We need the pivot for the dog that stops a robot's waist just past half a turn. Take the top face of the base's boss as datum. The boss is ductile iron, with a blind 32 mm bore 44 mm deep. The dog lies on the boss; it is 64 mm thick, has a 32 mm bore, and must swing 19° either way without lifting off. What passes over the pivot as the turret turns is at least 150 mm above the datum.

In an overrun the dog is caught between the turret's peg and a stop. That leaves up to 50 kN sideways on the pivot, and up to 1.6 kN m of bending at the boss face. The pivot must survive, and the dog must come off for inspection afterwards. The hall is dusty. 300 a year.

The pin has to be tight in the iron and free in the dog, so one shank carries two fits. The lower part is 32.04 mm and is pressed into the boss. From 3 mm below the face upwards it is 31.94 mm, so the dog swings.

Bending decides the steel. The bore grips the pin only from 5 mm below the face, where the 50 kN has added 0.25 kN m to the 1.6: 1.85 kN m on 3.2 cm³ is 580 MPa. Quenched and tempered 42CrMo4 yields at 650 MPa or more. It is turned from bar, grooved, and ground for the press fit.

A 30.3 mm groove starts 64.5 mm above the face and takes a standard circlip. That leaves the 64 mm dog 0.5 mm of play, and lets it come off without drawing the pin. The top ends at 70.1 mm, well under the turret. The foot tapers over 2 mm to start straight in the bore. A plain round pin seals the blind bore: 34 cm³ of air is squeezed to 0.1 cm³, and can push back with some 27 kN. So this one has a flat 0.5 mm deep, ground from the foot to 3 mm below the face, which lets the air out. The pin goes in with this flat facing the waist's axis: the load comes from either side, so bending is least there.

The model, in CadQuery:

```python
"""Dog pin."""

import cadquery as cq

SLIP = 0.06  # comes off every pilot and slip-fitted shank
PRESS = 0.04  # goes onto the waist stop's pressed pins: r6

DOG_T = 64
DOG_PIN_D = 32
DOG_PIN_SUNK = 44
VENT_DEEP, VENT_TOP = 0.5, -3  # a flat lets the air out of the blind bore
CIRCLIP_GROOVE, CIRCLIP_SLOT, CIRCLIP_Z = 30.3, 1.6, DOG_T + 0.5  # DIN 471, 32 x 1.5


def pressed_end(d, sunk):
    r = (d + PRESS) / 2
    return [(0, -sunk), (r - 1, -sunk), (r, 2 - sunk)]


def dog_pin_profile():
    r, floor, over = (DOG_PIN_D - SLIP) / 2, CIRCLIP_GROOVE / 2, CIRCLIP_Z + CIRCLIP_SLOT
    return pressed_end(DOG_PIN_D, DOG_PIN_SUNK) + [
        ((DOG_PIN_D + PRESS) / 2, -5),
        (r, -3),
        (r, CIRCLIP_Z),
        (floor, CIRCLIP_Z),
        (floor, over),
        (r, over),
        (r, over + 3),
        (r - 1, over + 4),
        (0, over + 4),
    ]


pin = cq.Workplane("XZ").polyline(dog_pin_profile()).close().revolve(360, (0, 0, 0), (0, 1, 0))

# on the side that faces the waist's axis
vent = (
    cq.Workplane("XY")
    .box(DOG_PIN_D, DOG_PIN_D, DOG_PIN_SUNK, centered=(False, True, False))
    .translate((VENT_DEEP - (DOG_PIN_D + PRESS) / 2 - DOG_PIN_D, 0, VENT_TOP - DOG_PIN_SUNK))
)

result = pin.cut(vent)
```
